Exhaust air leaves a window cleaning robot through an opening in each flank of its raised spine, and this part covers one opening, just where people pinch the spine to lift the 0.95 kg robot. With x across, y along and z from the glass, the flank is an arc of radius 283 about (318.8, 0) at z 58 and leans 17° inward as it rises; the opening is 100 long and runs from the deck's underside at z 55.8 up to z 69. Two pegs, 2 mm thick and 1.1 long, hang from that underside at (41.2, ±30), and above z 67 a lip of the shell stands 5.66 mm behind the arc; 200,000 grilles are needed a year.

The grille has to let air out, keep fingers out and not push in when the spine is gripped. I make it a curved strip, 1.8 mm thick measured level and 1.72 mm square to its face, that follows the flank's 17° lean, set 0.35 mm behind its surface. Its top edge ends at z 68.8, just in front of the shell's lip, which takes the push of a finger.

Fifteen slits, 3.8 mm wide at the foot and 3.35 mm at the top, at a pitch of 6.2 mm, run from the foot up to z 66.5. Above them the strip stays whole and ties the bars together.

A foot 7 mm wide and 1.1 mm thick lies under the deck, with two holes of 2.15 mm for the pegs. The grille is moulded in ABS, as the shell is, and its foot is welded to the deck: the pegs end flush with the foot, so they place it but can't hold it. Because the strip leans, the two mould halves can meet along its face inside the slits, and the part needs no slide.

The part in build123d (millimetres):

```python
"""Side grille."""

import math
from build123d import *

WIDTH = 144
END_R = WIDTH / 2
DRAFT = 0.6
SHELL_WALL = 2.2
DECK_Z = 58
CEILING_Z = DECK_Z - SHELL_WALL
WAIST_X, FLANK_R, FLANK_LEAN = 35.8, 283, 17
SIDE_SLOT_L = 100
SLOT_TOP_Z = 69
GRILLE_T, GRILLE_FOOT, SLIT_W, SLIT_PITCH, SLIT_TOP_Z = 1.8, 7, 3.8, 6.2, 66.5
GRILLE_Z = CEILING_Z - 1.1
PEG_D = 2
SIDE_PEGS = ((41.2, -30), (41.2, 30))
FLANK_CENTRE = (WAIST_X + FLANK_R, 0)
CUT = Mode.SUBTRACT


def tan(degrees):
    return math.tan(math.radians(degrees))


def turned(profile, mode=Mode.ADD):
    """Revolves a profile of (radius, z) corners about Z; a third number rounds its corner."""
    section = Face(Wire.make_polygon([(r, 0, z) for r, z, *_ in profile]))
    for r, z, radius in (corner for corner in profile if len(corner) == 3):
        section = section.fillet_2d(radius, [section.vertices().sort_by_distance((r, 0, z))[0]])
    add(Solid.revolve(section, 360, Axis.Z), mode=mode)


def prism(outline, z0, z1, draft=DRAFT, mode=Mode.ADD):
    """Extrudes an outline from z0 to z1; it narrows toward z1 by the draft."""
    way = Vector(0, 0, z1 - z0)
    solid = Solid.extrude(outline.face().moved(Pos(0, 0, z0)), way)
    if draft:
        sides = [f for f in solid.faces() if abs(f.normal_at().Z) < 0.5]
        solid = solid.draft(sides, Plane((0, 0, z0), z_dir=way), draft)
    add(solid, mode=mode)


def hole(d, mouth, floor, draft=0.0, lead_in=0.0):
    """A hole that is d across at its mouth."""
    way = math.copysign(lead_in, floor - mouth)
    entry = [(d / 2 + lead_in, mouth), (d / 2, mouth + way)] if lead_in else [(d / 2, mouth)]
    turned([(0, mouth), *entry, (d / 2 - abs(floor - mouth) * tan(draft), floor), (0, floor)], CUT)


def box_plan(x0, x1, y0, y1, corner=0.0):
    with BuildSketch() as plan:
        with Locations(((x0 + x1) / 2, (y0 + y1) / 2)):
            RectangleRounded(x1 - x0, y1 - y0, corner) if corner else Rectangle(x1 - x0, y1 - y0)
    return plan.sketch


def flank_band(outward, inward, length):
    """A strip along the foot of the spine's flank."""
    with BuildSketch() as plan:
        with Locations(FLANK_CENTRE):
            Circle(FLANK_R + inward)
            Circle(FLANK_R - outward, mode=CUT)
        add(box_plan(0, END_R, -length / 2, length / 2), mode=Mode.INTERSECT)
    return plan.sketch


SLIT_Z = (GRILLE_Z - 1, SLIT_TOP_Z)
GRILLE_TOP_Z = SLOT_TOP_Z - 0.2


def grille_section(lean, back0, back1):
    """Corners (depth behind the wall's foot, z) of a leaning strip."""
    at = lambda back, z: (back + (z - DECK_Z) * tan(lean), z)
    return [at(back0, GRILLE_Z), at(back1, GRILLE_Z), at(back1, GRILLE_TOP_Z), at(back0, GRILLE_TOP_Z)]


def side_grille_blank():
    with BuildPart() as strip:
        with Locations(FLANK_CENTRE):
            turned([(FLANK_R + back, z) for back, z in grille_section(FLANK_LEAN, 0.35, 0.35 + GRILLE_T)])
        prism(box_plan(0, END_R, 0.3 - SIDE_SLOT_L / 2, SIDE_SLOT_L / 2 - 0.3), GRILLE_Z, SLOT_TOP_Z, 1, Mode.INTERSECT)
    return strip.part


def side_grille_slits():
    with BuildPart() as slits:
        with Locations(FLANK_CENTRE):
            with PolarLocations(FLANK_R, 15, 180 - 7 * (step := math.degrees(SLIT_PITCH / FLANK_R)), 15 * step):
                prism(box_plan(-1, 6, -SLIT_W / 2, SLIT_W / 2), *SLIT_Z, 1)
    return slits.part


with BuildPart() as grille:
    add(side_grille_blank())
    prism(flank_band(GRILLE_FOOT, 0, SIDE_SLOT_L - 0.6), GRILLE_Z, CEILING_Z, 1)
    add(side_grille_slits(), mode=CUT)
    with Locations(*SIDE_PEGS):
        hole(PEG_D + 0.15, CEILING_Z, GRILLE_Z)

result = grille.part
```
